- The part stands still at the open end of a ducted underwater propeller. It keeps objects of 20 mm or more off the blades and fairs the flow behind the hub.
- Datum: the plane of three mounting lugs inside the duct, on the duct's axis; heights outward.
- The lugs' holes are 29.6 mm from the axis at 60°, 180° and 300°. They are 1.8 mm pilots, 4.5 mm deep, for 2.2 mm tapping screws put in from outside.
- The duct's bore radius is 33.1 mm at the datum and 33.3 mm at its end, 8 mm further out.
- The spinning hub, 30 mm across, ends 3 mm below the datum; its screw heads reach to 1.6 mm below.
- Thrust and shaft loads go elsewhere. It sees flow in both directions, weed and knocks, in fresh and salt water.
- On four of the robot's six thrusters it points up, 30° off the vertical. The thrusters are flooded, and the robot is trimmed to float 30 g light in fresh water.
- Six per robot, 24,000 a year.

To stop a 20 mm object I don't need a grille, which would cost thrust. A hub cone of 30.6 mm leaves a ring 17.8 mm wide inside the duct, and that is narrow enough. Three struts hold the cone and line up with the lugs.

The cone is 32 mm long and narrows to a 3 mm vent at its tip, so the flow closes gradually behind the hub. It is hollow, with a 2 mm wall. The vent runs along the axis into the hollow, and lets the air out as the robot goes under. Without it, each guard that points up could keep about 6 cm³ of air under its cone, and four of them would add some 25 g of lift to a robot that should float 30 g light. The struts are 3 mm thick and 5 mm deep along the flow. They widen to about 7 mm at the feet to make room for the screw holes. The feet end about 0.2 mm short of the duct's bore at their corners, which also helps to centre the guard.

All of it lies on or above the lugs' plane, so the hub keeps its 3 mm. I mould it in PA6-GF30, which is stiff enough for struts this thin. It draws straight along the axis, parted at the struts' feet. For that the cone has a radius of 14 mm at 11.5 mm above the lugs' plane, which makes its curve lean inward from the base by over 3°, outside and in the hollow. With 14.4 mm there, the curve would swell before it closes: the outside and the hollow would both be about 0.1 mm larger in radius 3 mm above the lugs' plane than at it, and the part would catch in the mould.

CAD program (FreeCAD, mm):

```python
"""Guard. The plane of the duct's lugs is at z = 35; z points outward along the duct's axis."""

import math
import FreeCAD as App
import Part
from FreeCAD import Vector


def tan(degrees):
    return math.tan(math.radians(degrees))


DRAFT = 0.75
SMALL_CLEAR = 2.4
STRUT_ANGLE = 120
THROAT_R = 33
POD_R = 15.5
POD_END_R = 15.3
POD_WALL = 2
STRUT_T = 3
GUARD_Z, GUARD_SCREW_R, GUARD_STRUT_H = 35, 29.6, 5
GUARD_LINE = [(POD_END_R, GUARD_Z), (14, 46.5), (11.8, 54), (6.6, 62), (0.4, 68)]  # it leans inward from the base on, so that the cone draws
GUARD_VENT_D = 3  # lets out the air under the cone


def tapered(corners, z, height, draft):
    """An upright prism on a convex outline of (x, y) corners, which narrows by the draft toward its top."""
    base = [Vector(x, y, z) for x, y in corners]
    inset, top = height * tan(draft), []
    for k, point in enumerate(base):
        back = (base[k - 1] - point).normalize()
        on = (base[(k + 1) % len(base)] - point).normalize()
        top.append(point + (back + on) * (inset / math.sin(back.getAngle(on))) + Vector(0, 0, height))
    return Part.makeLoft([Part.makePolygon(points + points[:1]) for points in (base, top)], True, True)


def around(shape, angles):
    return [shape.rotated(Vector(0, 0, 0), Vector(0, 0, 1), a) for a in angles]


GUARD_STRUTS = (STRUT_ANGLE / 2, 180, -STRUT_ANGLE / 2)


def spline(points):
    curve = Part.BSplineCurve()
    curve.interpolate(points)
    return curve


def ogive(line, inset=0.0):
    """A cone with a curved side through (radius, z) points from its base to its tip, or the room inside it."""
    curve = spline([Vector(r, 0, z) for r, z in line])
    edge, length = curve.toShape(), curve.length()
    points = []
    for k in range(9):
        u = curve.parameterAtDistance(length * k / 8, curve.FirstParameter)
        along = edge.tangentAt(u)
        points.append(edge.valueAt(u) + Vector(-along.z, 0, along.x) * inset)
    points = [Vector(points[0].x, 0, line[0][1])] + [p for p in points[1:] if p.x > 0.3]
    ends = [points[-1], Vector(0, 0, points[-1].z), Vector(0, 0, line[0][1]), points[0]]
    edges = [spline(points).toShape()] + [Part.LineSegment(a, b).toShape() for a, b in zip(ends, ends[1:])]
    return Part.Face(Part.Wire(edges)).revolve(Vector(0, 0, 0), Vector(0, 0, 1), 360)


half = [(GUARD_SCREW_R - 5, STRUT_T / 2), (GUARD_SCREW_R - 1.5, 3), (THROAT_R - 0.3, 3.6)]
lug = tapered(half + [(x, -y) for x, y in reversed(half)], GUARD_Z, GUARD_STRUT_H, DRAFT)

start, end = POD_R - 2, GUARD_SCREW_R - 2.8
strut = tapered(
    [(start, -STRUT_T / 2), (end, -STRUT_T / 2), (end, STRUT_T / 2), (start, STRUT_T / 2)],
    GUARD_Z, GUARD_STRUT_H, 4,
)

guard = ogive(GUARD_LINE)
guard = guard.multiFuse(around(lug, GUARD_STRUTS)).removeSplitter()
guard = guard.multiFuse(around(strut, GUARD_STRUTS)).removeSplitter()
guard = guard.cut(ogive(GUARD_LINE, POD_WALL))

screw = Part.makeCylinder(SMALL_CLEAR / 2, GUARD_STRUT_H, Vector(GUARD_SCREW_R, 0, GUARD_Z))
for hole in around(screw, GUARD_STRUTS):
    guard = guard.cut(hole)

vent_h = GUARD_LINE[-1][1] + 1 - GUARD_Z
vent = Part.makeCone(GUARD_VENT_D / 2 + vent_h * tan(DRAFT), GUARD_VENT_D / 2, vent_h, Vector(0, 0, GUARD_Z))
guard = guard.cut(vent)  # the vent widens inward, and draws with the hollow

result = guard.removeSplitter()
Part.show(result)
```
